- Short shaft in a robot's wrist. A belt pulley at its outer end drives a mitre gear at its inner end.
- Distances are along the shaft from the wrist's centre.
- Mitre gear: bore 12, 4 mm key, from 16 to 36 with its shim.
- Two ball bearings 15 × 32 × 9, at 36 to 45 and 76 to 85, with a loose tube between their inner rings.
- Lip seal for a 20 mm shaft, at 86 to 93. Grease inside it, dry belt outside.
- Pulley: bore 19, 6 mm key, from 97 to 112.5.
- Torque 9.5 N·m at peak, both ways; about 4,100 rpm. Belt pull about 800 N at 107.
- Bearings go on from the gear's end.
- 200 a year.

Everything but the pulley goes on from the inner end, so the diameters rise from there: 12, 15, 20 and a 24 mm collar, then 19 for the pulley. The step at 85 is the shoulder against which the mitre gear clamps both inner rings and their tube.

The belt bends the shaft at the outer bearing: 800 N × 26.5 mm = 21 N·m, or 64 MPa at 15 mm. Under the gear's key 9.5 mm of steel is left, less the M4 thread along the axis, 1.5 mm below the slot; the peak torque gives about 58 MPa in shear. Heat-treated 42CrMo4 bears both with room for reversals.

At 4,100 rpm the seal rubs at 4.3 m/s, so its track is induction-hardened and plunge-ground, free of lead. The bearing seats are ground to 15.01 mm; between them the shaft is relieved to 14.8, so rings are pressed only over short lengths.

Both ends stop 0.5 mm inside the hubs. Washers under an M4 and an M6 screw therefore clamp gear and pulley.

CAD program (CadQuery, mm):

```python
"""J6 shaft."""

import cadquery as cq

PITCH = {4: 0.7, 6: 1}
TAP_DRILL = {4: 3.3, 6: 5}
BELT_Z = 107  # HTD 5M
PULLEY_FACE, PULLEY_FLANGE = 17, 1.5
TRUNNION_START = 36
SEAL_D = 20
BEVEL_FRONT, BEVEL_BACK, BEVEL_BORE = 16, 36, 12  # mitre pair; back: apex to the nearer bearing's inner ring, where the shim rests; the shims are chosen to set the mesh
EDGE = 0.5


def tapping(size, depth):
    """size: a metric coarse diameter. The hole runs up from the origin."""
    drill = TAP_DRILL[size]
    drilled = depth + 3 * PITCH[size]
    return (
        cq.Workplane("XZ")
        .polyline([
            (0, 0),
            (size / 2, 0),
            (size / 2, depth),
            (drill / 2, depth),
            (drill / 2, drilled),
            (0, drilled + 0.3 * drill),
        ])
        .close()
        .revolve(360, (0, 0), (0, 1))
    )


SHAFT_BEARINGS = (TRUNNION_START, 76)
JOURNAL_D, JOURNAL_START, JOURNAL_END = 15.01, BEVEL_BACK + 0.3, SHAFT_BEARINGS[1] + 9
RELIEF_D, RELIEF_START, RELIEF_END = 14.8, SHAFT_BEARINGS[0] + 12, SHAFT_BEARINGS[1] - 3
STOCK = 0.3
GROUND_EDGE = EDGE - STOCK / 2  # what grinding leaves of a turned chamfer
PULLEY_IN = BELT_Z - PULLEY_FACE / 2 - PULLEY_FLANGE
SHAFT_START = BEVEL_FRONT + 0.5
SHAFT_END = PULLEY_IN + 15
SEAL_TRACK = (JOURNAL_END, PULLEY_IN - 3)  # induction-hardened to 52 HRC and plunge-ground, free of lead
SHAFT_KEYS = [  # width, length, z, floor, shaft radius
    (4, 14, 26, 3.5, 6),
    (6, 12, PULLEY_IN + 7.5, 6, 9.5),
]

bevel_r = (BEVEL_BORE - 0.02) / 2
journal_r = JOURNAL_D / 2
relief_r = RELIEF_D / 2
seal_r = SEAL_D / 2
collar_r = 24 / 2
pulley_r = (19 - 0.02) / 2

shaft = (
    cq.Workplane("XZ")
    .polyline([
        (0, SHAFT_START),
        (bevel_r - EDGE, SHAFT_START),
        (bevel_r, SHAFT_START + EDGE),
        (bevel_r, JOURNAL_START),
        (journal_r - GROUND_EDGE, JOURNAL_START),
        (journal_r, JOURNAL_START + GROUND_EDGE),
        (journal_r, RELIEF_START),
        (relief_r, RELIEF_START),
        (relief_r, RELIEF_END),
        (journal_r, RELIEF_END),
        (journal_r, JOURNAL_END),
        (seal_r - GROUND_EDGE, SEAL_TRACK[0]),
        (seal_r, SEAL_TRACK[0] + GROUND_EDGE),
        (seal_r, SEAL_TRACK[1]),
        (collar_r - EDGE, SEAL_TRACK[1]),
        (collar_r, SEAL_TRACK[1] + EDGE),
        (collar_r, PULLEY_IN - EDGE),
        (collar_r - EDGE, PULLEY_IN),
        (pulley_r, PULLEY_IN),
        (pulley_r, SHAFT_END - EDGE),
        (pulley_r - EDGE, SHAFT_END),
        (0, SHAFT_END),
    ])
    .close()
    .revolve(360, (0, 0), (0, 1))
)

shaft = shaft.cut(tapping(4, 11).translate((0, 0, SHAFT_START)))
shaft = shaft.cut(tapping(6, 13).rotate((0, 0, 0), (1, 0, 0), 180).translate((0, 0, SHAFT_END)))

for w, long, z, floor, r in SHAFT_KEYS:
    keyway = (
        cq.Workplane(cq.Plane(origin=(floor, 0, z), xDir=(0, 0, 1), normal=(1, 0, 0)))
        .slot2D(long, w)
        .extrude(r + 1 - floor)
    )
    shaft = shaft.cut(keyway)

result = shaft
```
